Above a travelling welding head, an arch on an upright stem leads the laser's fibre. We need the piece that grips the foot of that stem.

- **Plate:** an upright face on the moving carriage, 15 mm thick, with two M5 threads level with each other and 34 mm apart. The stem runs midway between them.
- **Stem:** 16 mm stainless bar, its axis 15 mm from the plate's face. Stem and arch weigh 1.25 kg.
- **Setting:** the fitter must be able to turn the arch and set its height, then lock both from the side away from the plate.
- **Load:** the fibre pulls sideways with up to 5 N, 310 mm above the holder. The carriage starts and stops at 300 mm/s all day.

100 a year.

A milled block of 6061-T6, 50 mm wide, 40 mm high and 30 mm deep, puts the stem's bore at mid-depth, 15 mm from the plate.

The bore is 16.25 mm, so the stem slides and turns freely until it is locked. Two M6 threads enter from the outside, one above the other and 22 mm apart. Two set screws are needed because of the lever: 5 N at 330 mm from the block's middle is 1.65 N m, which adds 75 N at each. A single screw would let the stem rock in its clearance.

The two mounting holes are 5.5 mm and run through the full depth, beside the bore, with 6 mm of metal between. All screws can be reached from the same side, and the block comes off without touching the stem's setting.

The part in FreeCAD (millimetres):

```python
"""Stem holder, drawn lying down: x runs along the upright stem, and the face at z = 0 seats on the plate."""

import FreeCAD as App
import Part
from FreeCAD import Vector


def pm(half, middle=0):
    """The two values half to either side of middle."""
    return (middle - half, middle + half)


def grid(firsts, seconds):
    return [(a, b) for a in firsts for b in seconds]


CLEAR = {3: 3.4, 4: 4.5, 5: 5.5, 6: 6.6, 8: 9}  # ISO 273 medium
STEM = {"bore": 16.25, "off": 15}
RIGHT = Vector(1, 0, 0)
UP = Vector(0, 0, 1)


def block(xs, ys, zs):
    return Part.makeBox(xs[1] - xs[0], ys[1] - ys[0], zs[1] - zs[0], Vector(xs[0], ys[0], zs[0]))


def holes(axis, span, points, d):
    cylinders = []
    for a, b in points:
        if axis == "X":
            base, direction = Vector(span[0], a, b), RIGHT
        else:
            base, direction = Vector(a, b, span[0]), UP
        cylinders.append(Part.makeCylinder(d / 2, span[1] - span[0], base, direction))
    return cylinders


holder = block(pm(20), pm(25), (-2 * STEM["off"], 0))
cuts = holes("X", pm(20), [(0, -STEM["off"])], STEM["bore"])
cuts += holes("Z", (-2 * STEM["off"], 0), grid([0], pm(17)), CLEAR[5])
cuts += holes("Z", (-2 * STEM["off"], -STEM["off"]), grid(pm(11), [0]), 6)
for hole in cuts:
    holder = holder.cut(hole)

result = holder
Part.show(result)
```
